A robot's upper arm has a two-piece cover. This is the half that faces the body. Measure x outward from the robot's midline, y rearward from the arm's centre plane, z from the floor. This holds for the left arm; the right arm takes the same part, turned half round about the upright.

- It meets the outer half on the plane x = 262. Two 3.5 mm tapping screws come through that half at y −32, z 1040 and y 0, z 1118.
- The torso's side is at x 188, and 25 mm must stay open for fingers.
- A servo of 62 mm diameter lies along y at x 262, z 1230. Its 34 mm output and the bearing pin opposite come out to yoke cheeks, which stand 100 mm apart.
- A 5 mm cable enters from the body side at z 1230, while the arm rolls through 45° about the servo's axis.
- The forearm's swivel shaft stands upright at x 290, y 0, and passes out through the lower end. A stop pin on it sweeps a radius of 25 mm there.
- Light knocks only; 200 a year; painted.

Finger room sets the depth: the inner side bulges only to x = 214, which leaves 26 mm to the torso. Inside that limit the shell has to stay thin, so the wall is 2 mm. Sintered PA12 prints such a wall with its posts in one piece, without supports or a mould.

- Two 8 mm posts reach from the wall to the joint, with 2.8 mm pilot holes 14 mm deep. The tapping screws cut their own thread there and draw the halves together.
- Half of a 37 mm opening in the front and rear faces clears the servo's output and the pin.
- Beside the servo the shell is up to 94 mm deep, about 3 mm clear of each cheek.
- A slot 14 mm wide and 54 mm high lets the cable in. At 47 to 51 mm from the axis, a 45° roll moves it some 36 mm up the slot.
- A 2 mm deck closes the lower end.

The part in CadQuery (millimetres):

```python
"""Upper arm inner."""

import math
import cadquery as cq

SHOULDER_X, SHOULDER_Z = 262, 1230  # where pitch and roll cross
ELBOW_X = 290
SKINS = {
    "upper arm": [(988, 238, 332, -45, 45, 2.6, 2.6), (1080, 221, 335, -52, 52, 2.6, 2.6), (1165, 214, 330, -54, 54, 2.8, 2.8),
                  (1200, 215, 319, -47, 47, 3.2, 3.2), (1238, 215, 312, -45, 45, 3.5, 3.5), (1262, 223, 301, -44, 44, 3.5, 3.5),
                  (1274, 238, 286, -39, 39, 3.2, 3.2), (1279, 252, 272, -26, 26, 2.6, 2.6)],
}
RING_STEP = {"upper arm": 12}
PRINT_WALL = 2
ARM_SPLIT = 262
SHOULDER_HOLE = 34 + 3
SWIVEL_STOP_R = 25
UPPER_TIES = ((-32, 1040), (0, 1118))


def sin(a):
    return math.sin(math.radians(a))


def cos(a):
    return math.cos(math.radians(a))


def row_curve(name):
    """Distance along a skin's rows, and slopes for curves through them that never overshoot."""
    rows = SKINS[name]
    steps = [math.hypot(b[0] - a[0], max(abs(v - u) for u, v in zip(a[1:5], b[1:5]))) for a, b in zip(rows, rows[1:])]
    rates = [[(v - u) / h for u, v in zip(a, b)] for a, b, h in zip(rows, rows[1:], steps)]
    slopes = [rates[0], *([2 * p * q / (p + q) if p * q > 0 else 0 for p, q in zip(a, b)] for a, b in zip(rates, rates[1:])), rates[-1]]
    run = [0]
    for step in steps:
        run.append(run[-1] + step)
    return run, slopes


def skin_point(name, s, bearing):
    """The skin at distance s along its rows; bearing 0 is the front, 90 the left side."""
    rows, (run, slopes) = SKINS[name], row_curve(name)
    k = min(max(sum(r <= s for r in run) - 1, 0), len(rows) - 2)
    h = run[k + 1] - run[k]
    t = (s - run[k]) / h
    z, x0, x1, y0, y1, p, q = [(1 + 2 * t) * (1 - t) ** 2 * a + t * (1 - t) ** 2 * h * m + t * t * (3 - 2 * t) * b + t * t * (t - 1) * h * n
                               for a, b, m, n in zip(rows[k], rows[k + 1], slopes[k], slopes[k + 1])]
    u, v, r = sin(bearing), -cos(bearing), 1.2
    for _ in range(8):
        a, b = abs(r * u) ** p, abs(r * v) ** q
        r -= r * (a + b - 1) / (p * a + q * b)
    return cq.Vector((x0 + x1) / 2 + r * u * (x1 - x0) / 2, r * v * (y1 if v > 0 else -y0), z)


def skin_net(name):
    """Rings of points and outward normals, at even steps."""
    length = row_curve(name)[0][-1]
    count, around = round(length / RING_STEP[name]), 36
    net = []
    for s in (length * i / count for i in range(count + 1)):
        net.append([])
        for b in (180 + 360 * (j + 0.5) / around for j in range(around)):
            along = skin_point(name, min(s + 3, length), b) - skin_point(name, max(s - 3, 0), b)
            across = skin_point(name, s, b + 1) - skin_point(name, s, b - 1)
            net[-1].append((skin_point(name, s, b), across.cross(along).normalized()))
    return net


def lofted(name, out=0):
    """The solid inside a skin, its surface moved outward by out."""
    net, wires = skin_net(name), []
    for ring in net:
        points = [p + n * out for p, n in ring]
        if ring is net[0] or ring is net[-1]:  # the end rings stay flat
            level = sum(q.z for q in points) / len(points)
            points = [cq.Vector(p.x, p.y, level) for p in points]
        edge = cq.Edge.makeSpline(points, periodic=True, parameters=list(range(len(points) + 1)))
        wires.append(cq.Wire.assembleEdges([edge]))
    return cq.Workplane(obj=cq.Solid.makeLoft(wires))


# the inner half's region, the posts for the two tapping screws and the deck at the elbow
region = cq.Workplane(origin=(ARM_SPLIT - 150, 0, 900)).box(150, 198, 400, centered=(False, True, False))
posts = cq.Workplane("YZ", origin=(ARM_SPLIT + 1, 0, 0)).pushPoints(UPPER_TIES).circle(8 / 2).extrude(-151)
deck = cq.Workplane(origin=(275, 0, 980)).box(250, 198, SKINS["upper arm"][0][0] + PRINT_WALL - 980, centered=(True, True, False))
cavity = lofted("upper arm", -PRINT_WALL).cut(posts).cut(deck)

screw_holes = cq.Workplane("YZ", origin=(ARM_SPLIT, 0, 0)).pushPoints(UPPER_TIES).circle(2.8 / 2).extrude(-14)
shoulder_hole = cq.Workplane("XZ").center(SHOULDER_X, SHOULDER_Z).circle(SHOULDER_HOLE / 2).extrude(400, both=True)
# room for the swivel's stop pin: a nick 1.5 deep in the deck's edge
stop_room = cq.Workplane(origin=(ELBOW_X, 0, 980)).circle(SWIVEL_STOP_R + 4.5).extrude(15)
# the cable comes in here over the whole roll
cable_slot = cq.Workplane("YZ", origin=(200, 0, 0)).center(0, SHOULDER_Z + 17).slot2D(54, 14, 90).extrude(40)

result = (
    lofted("upper arm")
    .intersect(region)
    .cut(cavity)
    .cut(screw_holes)
    .cut(shoulder_hole)
    .cut(stop_room)
    .cut(cable_slot)
)
```
